- Small bracket under a toy's wing, through which a push-pull link rocks the wing.
- The wing is a sheet 2.5 thick with a slot 9 x 2.7 for this part.
- Datum: the link pin's axis, which runs fore and aft, parallel to the slot's short side, 3.5 mm below the wing's underside and centred on the slot.
- The pin is 2 mm in diameter and turns in the bracket.
- A loose spacer 6 mm across lies against the front face, and a cap 6 mm across against the rear.
- The link's middle plane is 5.3 mm in front of the bracket's.
- Load: 20 N, pulling or pushing, when a child holds the wing; about 0.1 N in normal running.
- 82 strokes a minute, dry, indoors.
- 60,000 a year.

The load is light except when the wing is held, so a scrap-sized piece of 2.5 mm plywood will do, cut by laser with its hole in the same pass.

A 9 mm tab fills the wing's slot and is glued there. Its two broad faces give 2 x 9 x 2.5 = 45 mm² of glue, which a central pull of 20 N loads to 0.44 MPa. Below the tab the lug widens to 14 mm, and these shoulders seat against the wing and set the pin's distance.

The pin turns in a 2.2 mm hole with 2.9 mm of wood beneath it. A pull of 20 N shears two such strips at 20 / (2 x 2.9 x 2.5) = 1.4 MPa.

The link sits 5.3 mm to one side, so it also bends the tab: 20 x 5.3 = 106 N mm, or about 11 MPa. This occurs only in a stall. Plywood bears it if its face grain runs up into the tab, but the outline alone doesn't fix the grain. Laid crosswise, only the middle ply, some 0.83 mm thick, resists: 106 / (9 x 0.83² / 6) = about 100 MPa, at which even birch breaks. So the cutting layout sets every lug with its face grain upright, and may turn it by 180° only. The grain shows on the faces, so a lug cut crosswise is seen and thrown out before gluing.

The glue takes the same moment as a couple between its two faces, 2.5 mm apart: 106 / 2.5 = 42 N on 22.5 mm² is 1.9 MPa, or 2.3 MPa with the central pull. Wood glue holds that in a close joint, but the slot can be 0.4 mm wider than the thinnest sheet, so a stall test must prove the glue too. The offset also tilts the pin against the edges of its hole, which a stall test must prove. The lower corners are rounded to 4 mm.

CAD program (CadQuery, mm):

```python
"""Link lug. Cut it with the face grain along y, up into the tab; the cutting layout may turn it by 180 degrees only."""

import cadquery as cq

T = 2.5  # sheet thickness; 2.3 to 2.7 as delivered
BODY_TAB = 9  # tab length
LEAD_IN = 0.4  # chamfer on the tab's corners
PIN_D = 2
RUNNING_PLAY = 0.2  # on the diameter, in plywood
RUNNING_HOLE = PIN_D + RUNNING_PLAY
LUG_W, LUG_R = 14, 4
LUG_DROP = 3.5  # pin below the wing's underside


def tab(length, reach=T):
    """A chamfered tab that points to -y."""
    half = length / 2
    return (
        cq.Workplane("XY")
        .polyline([(-half, 0), (-half, LEAD_IN - reach), (LEAD_IN - half, -reach),
                   (half - LEAD_IN, -reach), (half, LEAD_IN - reach), (half, 0)])
        .close()
        .extrude(T)
    )


lug = (
    cq.Workplane("XY")
    .box(LUG_W, LUG_DROP + LUG_R, T, centered=(True, False, False))
    .translate((0, -LUG_R, 0))
    .edges("|Z")
    .edges("<Y")
    .fillet(LUG_R)
    .union(tab(BODY_TAB).rotate((0, 0, 0), (0, 0, 1), 180).translate((0, LUG_DROP, 0)))
    .cut(cq.Workplane("XY").circle(RUNNING_HOLE / 2).extrude(T))
)

result = lug
```
